A spraying drone lands on two level skid tubes, 22 mm across, and each free end needs a foot that cushions the landing and grips wet ground. From the end of the tube there are 120 mm to the face of the nearest welded upright, and a 22 mm plug closes the end afterwards. Each foot takes 213 N in a hard landing, a folded arm's plastic bumper comes to rest on it, it lives outdoors in sun and pesticide mist, and the tube must stay at least 3 mm off the ground; 800 are needed a year.

A plain rubber sleeve does all of this, and it slides on from the open end before the plug goes in. I choose EPDM because it stands sun, weather and water-based sprays; oil-based mixes may swell it. It is cut from extruded tube, so it needs no mould.

The bore is 22 mm, the size of the skid, and leaves a full surface for glue. The 4 mm wall makes the foot 30 mm across and keeps the metal 4 mm off the ground. The section is the same all round, so the sleeve can go on at any angle and the bumper always meets rubber.

It is 80 mm long. A round foot meets hard ground on a narrow strip, not over its whole width. In a hard landing, rubber of about 60 Shore A gives some 0.5 mm, so the strip is 2 × √(15² − 14.5²) = 7.7 mm wide and the pressure 213 / (80 × 7.7) = 0.35 MPa. That is still gentle for rubber, and the metal stays about 3.5 mm off the ground. With its end flush with the tube's, 40 mm stays bare next to the upright, clear of the weld.

The model, in CadQuery:

```python
"""Skid sleeve."""

import cadquery as cq

SKID_Z = 15
SKID_D = 22
SLEEVE_L = 80

result = (
    cq.Workplane("YZ", origin=(-SLEEVE_L / 2, 0, 0))
    .circle(SKID_Z)
    .circle(SKID_D / 2)
    .extrude(SLEEVE_L)
)
```
